A driverless vehicle's battery slides in sideways through a door and plugs itself into a dock. Please design what it slides on.

The battery is 210 wide, 370 long and 110 high, weighs 17 kg, and has edges rounded by 5. Take the dock's face and the steel floor plate as datum. The dock's pins are 30 above the floor; the battery's sockets are 28 above its underside. The dock floats a little, but the battery must arrive straight.

Two door posts begin 358 from the dock's face, with 214 clear between them. A hold-down hoop with 216 clear width straddles the middle.

The vehicle brakes at 2.1 m/s², across the direction in which the battery slides. One person changes the battery, without seeing the dock. 100 a year, dry indoor use.

The pins are 2 mm higher than the sockets are above the battery's underside, so the floor of the tray must be 2 mm thick. That settles the sheet: 2 mm DC01, laser-cut, folded twice, welded to the vehicle's floor and powder coated.

It is a channel with two walls 20 mm high and open ends, so the battery enters at one end and meets the dock at the other. Inside it is 211 mm wide. The half millimetre each side guides the battery straight to the pins, and the 2 mm inside bends clear its rounded edges.

The walls stand across the driving direction, where braking pushes: 17 kg x 2.1 m/s² = 36 N, little for a folded wall 356 mm long.

Outside it is 215 mm wide, which fits under the hoop but not between the door posts. So it ends at 356 mm, 2 mm short of them, and the battery overhangs by 14 mm.

The model, in OpenSCAD:

```openscad
// Battery tray. The origin is the middle of its underside: the floor plate is at z = 0, the dock's face at y = -178, and the battery slides in toward -y.

$fn = 96;
eps = 0.01;

SKIN_T = 2;
BATTERY = [210, 370, 110];

size = [BATTERY[0] + 2 * SKIN_T + 1, BATTERY[1] - 14];
height = 20;
t = SKIN_T;

// A trough's section with rounded lower corners, moved inward by inset.
module outline(radius, inset, top) {
    half = size[0] / 2 - inset;
    hull() {
        for (side = [-1, 1])
            translate([side * (half - radius), inset + radius])
                circle(r = radius);
        translate([-half, inset + radius])
            square([2 * half, top - inset - radius]);
    }
}

// The section of a sheet folded with an inside radius of one thickness.
module folded() {
    difference() {
        outline(2 * t, 0, height);
        outline(t, t, height + eps);
    }
}

module battery_tray() {
    rotate([90, 0, 0])
        linear_extrude(height = size[1], center = true)
            folded();
}

battery_tray();
```
